- Reduces a wiper motor's speed 51:1 and carries its park switch's moving contact.
- Datum: wheel axis, z = 0 level with the worm's axis, z towards the cover.
- Worm: hardened steel, single start, module 1, 14.5 degree flanks, 10 mm pitch diameter, 30.6 mm from the wheel's axis. Its groove is 2.23 mm wide at the pitch line.
- Output shaft: 16 mm, with a knurled 14 mm end from z = -8.65 to 6. A steel washer lies just below -8.65.
- Contact plate: brass, 0.8 mm, its face at z = 6. It covers radii 13.5 to 23, with a 40 degree gap in its outer half and a 20 degree tab inward to radius 8.8. It has three countersunk 1.8 mm holes at radius 18.5.
- Room: 27 mm radius.
- Torque: 30 N m stalled. Greased, up to 80 C.
- Low cost matters.
- 200,000 a year.

Cost points to plastic, and I chose nylon 66 with 30% glass, which runs greased on the hardened worm. It is moulded straight round the shaft's knurl, which carries the torque without a key; the teeth are then hobbed for accuracy, with a carbide hob, since the glass soon blunts a steel one.

At stall the teeth take 30/0.0256 = 1170 N. They are 2.08 mm thick at the pitch line, 0.5 more than standard, which fills the worm's wide groove to 0.15 mm of backlash. With two or three teeth sharing, I estimate about 60 MPa at their roots, still to be tested. Acetal also runs well on greased steel, but it bears about 65 cold and only 35 at 80 C. In acetal, a stall at 80 C overloads the teeth 1.7 times at once, and the motor's thermal breaker trips seconds too late to save them. The glass-filled nylon bears about 80 MPa at that heat, 1.3 times the estimate. A long hot stall must still be cut off by the breaker. Damp air swells this nylon by up to about 0.3%, or 0.08 mm at the pitch radius, which takes only 0.04 mm of the backlash.

The wheel is 12 mm wide. Behind the contact face it is cored out to a web with 12 ribs, so the walls stay even and the rim is held against the worm's push. The hub reaches down to the washer. The brass plate lies flush in a 0.8 mm pocket, held by three pegs melted into its countersinks.

CAD program (CadQuery, mm):

```python
"""Worm wheel, of nylon 66 with 30% glass. Here z = 0 lies 42 mm below the worm's axis, the brief's datum."""

from math import acos, asin, atan2, cos, degrees, pi, radians, sin, tan
import cadquery as cq

DRAFT = 1.5
PLAY = 0.05
WASHER_T = 0.8
CRANK_TOP = -11
MODULE = 1
TEETH = 51
WORM_D = 10
PRESSURE_ANGLE = 14.5
WHEEL_PHASE = 90  # where the teeth stand at park, in degrees of the worm
THICKEN = 0.5  # the plastic teeth are this much thicker than standard, the steel thread thinner
HELIX = degrees(asin(MODULE / WORM_D))
LEAD = pi * MODULE / cos(radians(HELIX))
WHEEL_D = TEETH * LEAD / pi
WORM_Z = 42
WHEEL_W, WHEEL_WEB, WHEEL_RIM_R, WHEEL_RIBS = 12, 3.3, 22.5, 12
WHEEL_TOP = WORM_Z + WHEEL_W / 2
WHEEL_KNURL_D = 14
CRANK_WAVE_GAP = 0.7
BOSS_Z = (CRANK_TOP + CRANK_WAVE_GAP + WASHER_T, 32.5)
WHEEL_FOOT = BOSS_Z[1] + WASHER_T + PLAY
PIN_PITCH = 5
PINS_X = [6 + k * PIN_PITCH for k in range(5)]  # the car connector's pins: high speed, ground, park output, park feed, low speed; the middle three give the contact tracks' radii
TRACKS = PINS_X[1:4]
PARK_T, PARK_NOTCH, PARK_TAB = 0.8, 40, 20  # the feed breaks 10 degrees before the brake closes
PEG_HOLE, PEG_HEAD_D, PEG_HEAD_H = 1.8, 2.9, 0.55


def lean(height, angle=DRAFT):
    return abs(height) * tan(radians(angle))


def polar(radius, angle):
    return radius * cos(radians(angle)), radius * sin(radians(angle))


def half_section(*points):
    """A profile of (radius, z), revolved."""
    return cq.Workplane("XZ").polyline(points).close().revolve(360, (0, 0, 0), (0, 1, 0))


def peg(thickness):
    """Stands on z = 0, through a strip of that thickness. It fills the hole and has a head flush in a countersink."""
    r, head = PEG_HOLE / 2, PEG_HEAD_D / 2
    return half_section((0, 0), (r, 0), (r, thickness - PEG_HEAD_H), (head, thickness), (0, thickness))


def wheel_outline():
    """Involute teeth, with a gap on +x."""
    pressure = atan2(tan(radians(PRESSURE_ANGLE)), cos(radians(HELIX)))
    base, root, tip = WHEEL_D / 2 * cos(pressure), WHEEL_D / 2 - 1.25 * MODULE, WHEEL_D / 2 + MODULE
    involute = lambda a: tan(a) - a
    half_gap = lambda r: degrees((LEAD / 2 - THICKEN) / WHEEL_D + involute(acos(base / r)) - involute(pressure))
    flank = lambda middle, side: [polar(r, middle + side * half_gap(r)) for r in (base + 0.05, WHEEL_D / 2, tip)][::side]
    outline = cq.Workplane("XY").moveTo(*flank(0, -1)[0])
    for middle in (k * 360 / TEETH for k in range(TEETH)):
        falling, rising = flank(middle, -1), flank(middle, 1)
        outline = (
            outline.threePointArc(falling[1], falling[2])
            .threePointArc(polar(root, middle), rising[0])
            .threePointArc(rising[1], rising[2])
            .lineTo(*polar(tip, middle + 180 / TEETH))
            .lineTo(*flank(middle + 360 / TEETH, -1)[0])
        )
    return outline.close()


def notched_disc(radius, floor, angle, grow):
    """A disc under the wheel's top, with a notch on +x down to the radius `floor`; all its sides move out by `grow`."""
    radius, floor = radius + grow, floor + grow
    rim_angle = angle / 2 - degrees(asin(grow / radius))
    floor_angle = angle / 2 - degrees(asin(grow / floor))
    return (
        cq.Workplane("XY", origin=(0, 0, WHEEL_TOP - PARK_T))
        .moveTo(*polar(radius, rim_angle))
        .threePointArc((-radius, 0), polar(radius, -rim_angle))
        .lineTo(*polar(floor, -floor_angle))
        .threePointArc((floor, 0), polar(floor, floor_angle))
        .close()
        .extrude(PARK_T)
        .edges("|Z").edges("<X").fillet(0.6 - grow)
        .edges("|Z").edges(">X").fillet(0.6 + grow)
    )


def park_recess(gap=0.15):
    """The outer track is broken at park; the inner one is a tab that lies well within that break."""
    inner, middle, outer = TRACKS
    return notched_disc(outer + 2, (middle + outer) / 2, PARK_NOTCH, gap).cut(
        notched_disc((inner + middle) / 2, inner - 2.2, PARK_TAB, -gap)
    )


PARK_PEGS = [polar(sum(TRACKS[1:]) / 2, a) for a in (60, 180, 300)]

low, hub, twist = WHEEL_TOP - WHEEL_W, WHEEL_KNURL_D / 2 + 3.3, degrees(WHEEL_W * tan(radians(HELIX)) / (WHEEL_D / 2))

pockets = (
    half_section((hub, low), (WHEEL_RIM_R, low), (WHEEL_RIM_R - 0.2, WHEEL_TOP - WHEEL_WEB), (hub + 0.2, WHEEL_TOP - WHEEL_WEB))
    .faces(">Z").edges().fillet(1)
)
rib_foot = 1 - lean(WHEEL_W, 1)
rib = (
    cq.Workplane("YZ", origin=(5, 0, 0))
    .polyline([(-rib_foot, low), (rib_foot, low), (1, WHEEL_TOP), (-1, WHEEL_TOP)])
    .close()
    .extrude(WHEEL_D / 2 - 5)
)
for k in range(WHEEL_RIBS):
    pockets = pockets.cut(rib.rotate((0, 0, 0), (0, 0, 1), k * 360 / WHEEL_RIBS))

wheel = (
    wheel_outline()
    .twistExtrude(WHEEL_W, twist)
    .rotate((0, 0, 0), (0, 0, 1), WHEEL_PHASE / TEETH - twist / 2)
    .translate((0, 0, low))
    .union(half_section((0, WHEEL_FOOT), (hub - lean(low - WHEEL_FOOT), WHEEL_FOOT), (hub, low), (0, low)))
    .cut(pockets)
    .cut(cq.Workplane("XY").circle(WHEEL_KNURL_D / 2).extrude(WHEEL_TOP))
    .cut(park_recess())
)
for x, y in PARK_PEGS:
    wheel = wheel.union(peg(PARK_T).translate((x, y, WHEEL_TOP - PARK_T)))

result = wheel
```
